An idler gear in a robot's wrist turns on a fixed axle that stands out from a cast-iron wall.

- Wall: 15 mm thick, with a reamed 12 H7 hole right through and a flat seat 22 mm across. Gear oil on the idler's side, open air on the other.
- Idler's bearing: 15 × 32 × 9, from 7 to 16 mm above the seat, with an inner ring that must be held both ways.
- Free height above the seat: 32 mm, up to a cover.
- Load: the idler passes 26 N m between two gears in line with it. At its 30 mm pitch radius each pushes with 870 N the same way, so the axle carries 1.73 kN, and the direction reverses.
- Up to 5,600 rpm. No oil may seep through the hole.
- 500 a year.

A reversing load works a pin loose, and a loose pin here would also leak. The shank is therefore ground to 12.03 mm, a firm press fit in the 12 H7 hole that holds and seals without a thread or gasket. It is 14 mm long and ends just inside the wall's far face.

A 20 mm collar, 7 mm high, sits on the flat and sets the bearing's height. Above it comes a ground 15.01 mm seat with a circlip groove, so the inner ring is held between collar and circlip. The top is 19 mm above the seat, 13 mm below the cover.

The weakest section is the shank at the wall: 1.73 kN × 11.5 mm on 12 mm gives about 117 MPa. C45 bar stands that without hardening. The whole pin is turned, then ground on its two seats.

The part in build123d (millimetres):

```python
"""Idler pin."""

import math
from collections import namedtuple
from build123d import *

LEAD_IN = 0.5
SHAFT_D = 15
JOURNAL_D = SHAFT_D + 0.01  # k6, in a ball bearing
Bearing = namedtuple("Bearing", "bore outside width")
B6002 = Bearing(15, 32, 9)
Circlip = namedtuple("Circlip", "groove slot thickness width lug gap hole")
SHAFT_CIRCLIP = Circlip(14.3, 1.1, 1, 2.2, 3.6, 3.3, 1.7)
UP = (0, 0, 1)
CUT = Mode.SUBTRACT


def outline(corners, inset=0):
    """A face through corners (u, v) or (u, v, radius), its edges moved in by inset."""
    spots = [Vector(c[0], c[1]) for c in corners]
    hand = math.copysign(1, sum(a.cross(b).Z for a, b in zip(spots, spots[1:] + spots[:1])))
    turns = []
    for k, corner in enumerate(corners):
        come, go = (spots[k] - spots[k - 1]).normalized(), (spots[(k + 1) % len(spots)] - spots[k]).normalized()
        bend = math.atan2(come.cross(go).Z, come.dot(go))
        tip = spots[k] + Vector(UP).cross(come + go).normalized() * (hand * inset / math.cos(bend / 2))
        radius = max(corner[2] - math.copysign(1, bend * hand) * inset, 3) if len(corner) > 2 else 0
        run = radius * abs(math.tan(bend / 2))
        turns.append([tip - come * run, tip + (go - come).normalized() * (radius / math.cos(bend / 2) - radius), tip + go * run] if radius else [tip])
    edges = []
    for before, turn in zip(turns[-1:] + turns, turns):
        edges += [Edge.make_line(before[-1], turn[0])] + ([Edge.make_three_point_arc(*turn)] if len(turn) > 1 else [])
    face = Face(Wire(edges))
    return face if face.normal_at().Z > 0 else -face


def oblong(u0, u1, v0, v1, radius=0):
    return [(u, v, radius) if radius else (u, v) for u, v in ((u0, v0), (u1, v0), (u1, v1), (u0, v1))]


def stepped(start, *steps, bore=False, edge=LEAD_IN):
    """A turned contour (diameter, z) from steps (diameter, z at its end), with a chamfer on each outside corner."""
    sign, air = (-1, 1e9) if bore else (1, 0)
    sizes, contour = [air, *(d for d, _ in steps), air], []
    for k, (d, end) in enumerate(steps):
        first, last = (d and edge and sign * (d - other) > 2.5 * edge for other in (sizes[k], sizes[k + 2]))
        contour += [(d - 2 * sign * edge, start), (d, start + edge)] if first else [(d, start)]
        contour += [(d, end - edge), (d - 2 * sign * edge, end)] if last else [(d, end)]
        start = end
    return contour


Round = namedtuple("Round", "outside inside grooves", defaults=((), ()))  # grooves: (diameter at the mouth, at the floor, z0, z1)


def circlip_groove(z):
    return JOURNAL_D, SHAFT_CIRCLIP.groove, z, z + SHAFT_CIRCLIP.slot


IDLER_COLLAR = 7
IDLER_SHANK_D = 12.03  # s6: it stays tight and shuts in the oil while the tooth load reverses
IDLER_AXLE = Round(stepped(-14, (IDLER_SHANK_D, 0), (20, IDLER_COLLAR), (JOURNAL_D, IDLER_COLLAR + B6002.width + 3)), grooves=[circlip_groove(IDLER_COLLAR + B6002.width)])
shape = IDLER_AXLE

inside = list(shape.inside or [(0, shape.outside[0][1]), (0, shape.outside[-1][1])])
with BuildPart() as piece:
    with BuildSketch(Plane.XZ):
        add(outline([(d / 2, z) for d, z in [*shape.outside, *inside[::-1]]]))
        for mouth, floor, z0, z1 in shape.grooves:
            add(outline(oblong(mouth / 2, floor / 2, z0, z1)), mode=CUT)
    revolve(axis=Axis.Z)

result = piece.part
```
